Design the hook that pulls a car-body panel down beside a hollow locating pin. Heights count from the 8 mm pull pin, in the clamped place. That pin carries the hook and moves 11.8 mm straight up to release. A fixed 8 mm guide pin crosses the hook 27 mm up and must make it swing. The panel's top lies 74.3 mm up, and the hook presses there with 2,000 N about 15 mm from the axis. Released, the hook must lie inside the locating pin: 20 mm across up to 76 mm, tapering to 10 mm at 126 mm, with a slot 10.2 mm wide that ends at 110 mm. It is fitted from above through an opening of 33 x 10.4 mm, 51 mm up. It must leave the panel without scraping it. Spatter and thin grease are normal; 600 a year.

Pressing 15 mm off the axis bends the neck, and the locating pin limits how deep that neck can be. At the throat it is 6.8 mm deep and 10 mm thick: 2,000 N gives about 280 MPa as a plain, straight rectangle. The back's rounded edges raise that to about 300 MPa, and the throat's 8 mm radius to about 360 MPa at its inner edge; at 50 HRC the steel yields above 1,300 MPa. The hook is milled from 42CrMo4 and hardened to 50 HRC; its faces and bore are then ground.

The guide pin runs in a dog-leg slot 8.16 mm wide. A little over 3 mm of it is straight, so the nose lifts clear before the slanted part swings the hook by 7°. The body widens to 22 mm round this slot and still passes the 33 mm opening.

The throat is 7.5 mm deep, which puts the shank inside the 20 mm circle and the nose 6 mm outside it. The crest and the back's edges are rounded to fit the round, tapered pin when the head swings in.

The part in FreeCAD (millimetres):

```python
"""Hook. Crest and back are rounded, so that a throat 7.5 deep still withdraws inside the round pin.

It is drawn clamped, with y up and z across its thickness; sizes named Z are heights too, along y.
y = 0 is the top of the opening, 51 above the pull pin, which the code calls the hook pin.
x = 0 is the locating pin's axis, and the nose lies toward -x.
"""

from math import acos, atan2, cos, degrees, hypot, radians, sin, sqrt, tan

import FreeCAD as App
import Part
from FreeCAD import Vector

LEAD_IN = 0.3
OFFSET = 21.5
STROKE = 45
PIVOT_Z, CRANK_ARM, LINK_L, OVER_CENTRE = -86, 14, 49, 3
AXLE_D = 8
HOOK_T, HOOK_TOP, HOOK_REACH, HOOK_HEAD = 10, 41, 16, 11.5
NOSE_Z, NOSE_W, SHANK_X, THROAT_Z, THROAT_R, THROAT_CORNER = 23.3, 2.2, -8.5, 25.5, 8, 1.65
CREST_R, HOOK_EDGE = 8, 3
BACK_R, BACK_LEAN = 7, 11
EDGE_END_Z, EDGE_RUN_OUT = -2, 2  # the back's round edges run out just below the opening's top, with the hook clamped
GUIDE_Z, CAM_STRAIGHT, CAM_BEND, CAM_OVERRUN, CAM_W = -24, 4, 6, 0.5, 8.16
CAM_LAG = 0.25  # degrees of swing that the play in the slot takes
HOOK_BELLY_X, HOOK_BELLY_R, HOOK_EYE_R, HOOK_NECK_R = -1, 11, 9, 20
SLOT_ANGLE = degrees(atan2(STROKE / 2, OFFSET))
ACROSS = Vector(0, 0, 1)


def toggle(angle):
    """A crank and a link below the hook move the pull pin: the pull pin's height, with the crank so many degrees past dead centre."""
    x, z = CRANK_ARM * sin(radians(angle)), PIVOT_Z - CRANK_ARM * cos(radians(angle))
    return z + sqrt(LINK_L**2 - x**2)


HOOK_PIN_Z = toggle(OVER_CENTRE)
LIFT = toggle(OVER_CENTRE - 2 * SLOT_ANGLE) - HOOK_PIN_Z
HEAD_X, HEAD_Z = HOOK_HEAD / 2 - HOOK_REACH, HOOK_TOP - HOOK_HEAD / 2
SWING = degrees(atan2(-HEAD_X, HEAD_Z - HOOK_PIN_Z)) + CAM_LAG  # brings the hook's head onto the pin's axis


def slab(outline, thickness):
    face = Part.Face(outline)
    face.translate(ACROSS * (-thickness / 2))
    return face.extrude(ACROSS * thickness)


def outline_round(*circles):
    """The outline round circles (x, y, radius), listed counter-clockwise."""
    outs = []
    for (x0, y0, r0), (x1, y1, r1) in zip(circles, circles[1:] + circles[:1]):
        outs.append(degrees(atan2(y1 - y0, x1 - x0) - acos((r0 - r1) / hypot(x1 - x0, y1 - y0))))
    arcs = [Part.makeCircle(r, Vector(x, y, 0), ACROSS, outs[i - 1], outs[i]) for i, (x, y, r) in enumerate(circles)]
    edges = []
    for arc, after in zip(arcs, arcs[1:] + arcs[:1]):
        edges += [arc, Part.makeLine(arc.Vertexes[-1].Point, after.Vertexes[0].Point)]
    return Part.Wire(edges)


def corners_at(shape, *places):
    upright = [e for e in shape.Edges if abs(e.CenterOfMass.z) < 0.01]
    return [min(upright, key=lambda e: (e.CenterOfMass - place).Length) for place in places]


def polar(radius, angle):
    return Vector(radius * cos(radians(angle)), radius * sin(radians(angle)), 0)


CREST_CENTRE, BACK_CENTRE, BACK_OUT = Vector(HEAD_X, HOOK_TOP - CREST_R, 0), Vector(HEAD_X, HOOK_TOP - BACK_R, 0), polar(1, BACK_LEAN)
NAPE = BACK_CENTRE + BACK_OUT * BACK_R


def on_back(z):
    return Vector(NAPE.x + (NAPE.y - z) * tan(radians(BACK_LEAN)), z, 0)


def hook_blank():
    nose, root = NOSE_W - HOOK_REACH, on_back(GUIDE_Z)
    throat = Vector(SHANK_X - THROAT_R, THROAT_Z, 0)
    arch_angle = degrees(acos((nose - throat.x) / THROAT_R))
    arch = throat + polar(THROAT_R, arch_angle)
    outline = Part.Wire([
        Part.makePolygon([arch, Vector(nose, NOSE_Z, 0), Vector(-HOOK_REACH, NOSE_Z, 0), Vector(-HOOK_REACH, HEAD_Z, 0)]),
        Part.makeCircle(HOOK_HEAD / 2, Vector(HEAD_X, HEAD_Z, 0), ACROSS, 90, 180),
        Part.makeCircle(BACK_R, BACK_CENTRE, ACROSS, BACK_LEAN, 90),
        Part.makePolygon([NAPE, root, Vector(SHANK_X, GUIDE_Z, 0), Vector(SHANK_X, THROAT_Z, 0)]),
        Part.makeCircle(THROAT_R, throat, ACROSS, 0, arch_angle),
    ])
    lower = outline_round((0, HOOK_PIN_Z, HOOK_EYE_R), (HOOK_BELLY_X, GUIDE_Z, HOOK_BELLY_R))
    blank = slab(outline, HOOK_T).fuse(slab(lower, HOOK_T)).removeSplitter()
    blank = blank.makeFillet(THROAT_CORNER, corners_at(blank, arch))
    necks = corners_at(blank, Vector(SHANK_X, GUIDE_Z + HOOK_BELLY_R, 0), Vector(root.x, GUIDE_Z + HOOK_BELLY_R, 0))
    return blank.makeFillet(HOOK_NECK_R, necks)


def cam_outline():
    """The dog-leg slot: straight while the nose leaves the panel, then slanted to swing the head into the pin."""
    arm = GUIDE_Z - HOOK_PIN_Z - LIFT
    bend, end = Vector(0, GUIDE_Z - CAM_STRAIGHT, 0), Vector(0, HOOK_PIN_Z, 0) + polar(arm, 90 + SWING)
    slant = degrees(atan2(bend.x - end.x, bend.y - end.y))
    top, tip = Vector(0, GUIDE_Z + CAM_OVERRUN, 0), end + polar(CAM_OVERRUN, 270 - slant)
    turn = Vector(-CAM_BEND, bend.y + CAM_BEND * tan(radians(slant / 2)), 0)
    r = CAM_W / 2
    inner, outer = CAM_BEND - r, CAM_BEND + r
    return Part.Wire([
        Part.makeCircle(r, top, ACROSS, 0, 180),
        Part.makeLine(top - polar(r, 0), turn + polar(inner, 0)),
        Part.makeCircle(inner, turn, ACROSS, -slant, 0),
        Part.makeLine(turn + polar(inner, -slant), tip - polar(r, -slant)),
        Part.makeCircle(r, tip, ACROSS, 180 - slant, 360 - slant),
        Part.makeLine(tip + polar(r, -slant), turn + polar(outer, -slant)),
        Part.makeCircle(outer, turn, ACROSS, -slant, 0),
        Part.makeLine(turn + polar(outer, 0), top + polar(r, 0)),
    ])


def hook_edge_face(at, out):
    """What is taken off the hook's two edges, across its outline."""
    def point(x, z):
        return at + out * x + ACROSS * z

    crown, side = 0.05, HOOK_T / 2 + 0.05
    x, z = crown - HOOK_EDGE, side - HOOK_EDGE  # the centre of the rounding
    mid = HOOK_EDGE * sqrt(0.5)
    far = HOOK_T / 2 + 1
    return Part.Face(Part.Wire([
        Part.makePolygon([point(x, -side), point(x, -far), point(EDGE_RUN_OUT, -far), point(EDGE_RUN_OUT, far), point(x, far), point(x, side)]),
        Part.Arc(point(x, side), point(x + mid, z + mid), point(crown, z)).toShape(),
        Part.makeLine(point(crown, z), point(crown, -z)),
        Part.Arc(point(crown, -z), point(x + mid, -z - mid), point(x, -side)).toShape(),
    ]))


def pin_bore():
    r, half = AXLE_D / 2, HOOK_T / 2
    profile = [(0, -half), (r + LEAD_IN, -half), (r, LEAD_IN - half), (r, half - LEAD_IN), (r + LEAD_IN, half), (0, half), (0, -half)]
    face = Part.Face(Part.makePolygon([Vector(x, HOOK_PIN_Z, z) for x, z in profile]))
    return face.revolve(Vector(0, HOOK_PIN_Z, 0), ACROSS, 360)


crest, nape, end = hook_edge_face(Vector(HEAD_X, HOOK_TOP, 0), Vector(0, 1, 0)), hook_edge_face(NAPE, BACK_OUT), on_back(EDGE_END_Z)
hook = hook_blank()
hook = hook.cut(slab(cam_outline(), 2 * HOOK_T))
hook = hook.cut(crest.revolve(CREST_CENTRE, ACROSS, 90))
hook = hook.cut(nape.revolve(BACK_CENTRE, ACROSS, 90 - BACK_LEAN))
hook = hook.cut(nape.extrude(end - NAPE))
hook = hook.cut(hook_edge_face(end, BACK_OUT).revolve(end + BACK_OUT * EDGE_RUN_OUT, ACROSS, 90))
hook = hook.cut(pin_bore())

result = hook.removeSplitter()
Part.show(result)
```
